Between the two uprights of a hose reel cart, a crossbar carries the rear bearing of the hose drum. Measured from the bar's middle, the uprights are vertical 32 mm round steel tubes centred 208 mm to each side. The bearing sits on top in a saddle made for a 32 mm tube. Two 10 mm steel dowels pass vertically through the bar, 37 mm to each side of the middle, and the bearing's bolts run inside them. The full drum puts 200 N on this bearing. The cart stands in the rain, and 30,000 crossbars are needed a year.

With the saddle made for 32 mm, the bar is a 32 x 1.3 mm tube in S235, sawn and then welded between the uprights. The worst section is at the dowel holes: 100 N x 171 mm is 17 Nm, about 31 MPa, so a thicker wall would only add weight.

Each end is coped to the upright's 32 mm diameter, so that the weld has no wide gap to fill. The tube is cut 403 mm long, 6.5 mm short of the uprights' centres at each end, which trims off the cope's thin points.

The dowel holes are 10.7 mm, to leave play after powder coating. A 4 mm hole in the underside lets water out.

CAD program (CadQuery, mm):

```python
"""Cross tube."""

import cadquery as cq

TUBE_D = 32
TUBE_WALL = 1.3
SIDE_Y = 208
DRAIN_D = 4  # in the underside, at the middle
COPE_EAR = 6.5  # the cross tube's ends stop this short of the posts' centres
FOOT_BOLT = 37
SPACER_HOLE = 10.7
CROSS_L = 2 * (SIDE_Y - COPE_EAR)

tube = (
    cq.Workplane("XZ")
    .circle(TUBE_D / 2)
    .circle(TUBE_D / 2 - TUBE_WALL)
    .extrude(CROSS_L / 2, both=True)
)
copes = (
    cq.Workplane("XY")
    .pushPoints([(0, -SIDE_Y), (0, SIDE_Y)])
    .circle(TUBE_D / 2)
    .extrude(TUBE_D, both=True)
)
spacer_holes = (
    cq.Workplane("XY")
    .pushPoints([(0, -FOOT_BOLT), (0, FOOT_BOLT)])
    .circle(SPACER_HOLE / 2)
    .extrude(TUBE_D, both=True)
)
drain = cq.Workplane("XY").circle(DRAIN_D / 2).extrude(-TUBE_D)

result = tube.cut(copes).cut(spacer_holes).cut(drain)
```
